- Floor or roof of a battery box between two decks 43 mm apart. The same part serves both, one of them upside down.
- The pack must be visible through the box.
- Datum: centre of the deck face, z = 0, z into the box.
- Deck: two panels that meet at y = 0. M2 screws come through them at x = ±22, y = ±12 and enter 5.4 to 6 mm. Four corner brackets tie the two decks together, two on each side of the joint.
- Side walls: inner faces at y = ±14. M2 screws at x = ±14, z = 3 enter 4.5 mm.
- End hatches: inner faces at x = ±34.5.
- Pack: 26 mm wide and 30.8 mm high, slid in along x between the two plates.
- A plug 10.5 mm across its corners passes through the centre.
- Load: 0.66 N m of bending across the joint between the panels.
- 4,000 a year.

The pack leaves 43 − 30.8 = 12.2 mm for two plates, so each is a tray 6 mm high and the pack has 0.2 mm of play. The tray is 28 mm wide with 1.5 mm walls. The pack slides on the blocks round the screws, which end level with the rims. The deck screws that enter 6 mm end there too, and one that is 0.3 mm over length would cut into the pack's wrap. The deck's designer is therefore asked for M2 x 6 screws there in place of M2 x 8, before any box is assembled: they end 2 mm below the rims, and the 4 mm of thread that is left is twice their diameter. The screws that enter 5.4 mm end 0.6 mm below the rims and can stay. The holes run through the full 6 mm and suit both.

The plate also bridges the joint between the deck panels. Each panel is held by one row of screws, only 2 mm from the plate's edge, so one plate alone would have 0.66 N m / 2 mm = 330 N on a row. But the brackets tie the decks together, so the bending becomes a pull in one deck and a push in the other, 43 mm apart: 15 N on each row, 8 N across each screw. Blocks rise to the full 6 mm round those screws and round the side screws; elsewhere the floor is 1.5 mm.

Clear PC shows the pack and is tough. It can crack round formed threads, so the screw torque has to be tested. A 12 mm hole in the centre passes the plug.

The mould parts at half height, and four side cores form the holes for the side screws.

CAD program (build123d, mm):

```python
"""Box plate."""

import math
from build123d import *

DRAFT = 0.6
M2_PILOT = 1.6
ROWS = [12, 22, 32, 42, 52]
COLUMNS = (10, 22, 42)
BOX_LONG = 69
BOX_W = 28
BOX_WALL = 1.5
BOX_RIM = 6
BOX_SCREW_X = 14
BOX_HOLES = [(a * COLUMNS[1], b * ROWS[0]) for a in (1, -1) for b in (1, -1)]
LOCK_BORE = 12
CUT = Mode.SUBTRACT


def layer(sketch, z0, z1, draft=0, mode=Mode.ADD):
    """Extrudes a sketch from z0 to z1, narrowing toward z1 by the draft."""
    faces = [Pos(0, 0, z0) * f for f in sketch.faces()]
    extrude([f if f.normal_at().Z * (z1 - z0) > 0 else -f for f in faces], amount=abs(z1 - z0), taper=draft, mode=mode)


def rounds(points, d, z0, z1, draft=0, mode=Mode.ADD):
    """Round bosses or holes from z0 to z1."""
    with Locations(*[Pos(*tuple(p)[:2], (z0 + z1) / 2) * Rot(180 * (z1 < z0), 0, 0) for p in points]):
        if draft:
            Cone(d / 2, d / 2 - abs(z1 - z0) * math.tan(math.radians(draft)), abs(z1 - z0), mode=mode)
        else:
            Cylinder(d / 2, abs(z1 - z0), mode=mode)


def holes(points, d, z0, z1):
    rounds(points, d, z0, z1, mode=CUT)


def outline(points, radius=0):
    with BuildSketch() as s:
        turning = sum(a[0] * b[1] - a[1] * b[0] for a, b in zip(points, points[1:] + points[:1]))
        Polygon(*(points if turning > 0 else points[::-1]), align=None)
        if radius:
            fillet(s.vertices(), radius)
    return s.sketch


def rect(xs, ys, radius=0):
    return outline([(xs[0], ys[0]), (xs[1], ys[0]), (xs[1], ys[1]), (xs[0], ys[1])], radius)


x, y, w = BOX_LONG / 2, BOX_W / 2, BOX_WALL
with BuildPart() as p:
    layer(rect((-x, x), (-y, y), 1), BOX_RIM / 2, BOX_RIM, DRAFT)
    layer(rect((-x, x), (-y, y), 1), BOX_RIM / 2, 0, DRAFT)
    layer(rect((w - x, x - w), (w - y, y - w), 1), BOX_RIM, w, DRAFT, CUT)
    for a, b in BOX_HOLES:
        s = math.copysign(1, b)
        layer(rect((a - 2.2, a + 2.2), (b - s * 2.2, s * (y - 0.4)), 0.3), w, BOX_RIM, DRAFT)
        a = math.copysign(BOX_SCREW_X, a)
        layer(rect((a - 2.1, a + 2.1), (s * (y - 5.5), s * (y - 0.4)), 0.3), w, BOX_RIM, DRAFT)
    holes(BOX_HOLES, M2_PILOT, 0, BOX_RIM)  # screws may enter 5.4 at most: the pack slides over these holes
    holes([(0, 0)], LOCK_BORE, 0, BOX_RIM)
    with BuildSketch(Plane.XZ):
        with Locations((BOX_SCREW_X, BOX_RIM / 2), (-BOX_SCREW_X, BOX_RIM / 2)):
            Circle(M2_PILOT / 2)
    extrude(amount=y, both=True, mode=CUT)

result = p.part
```
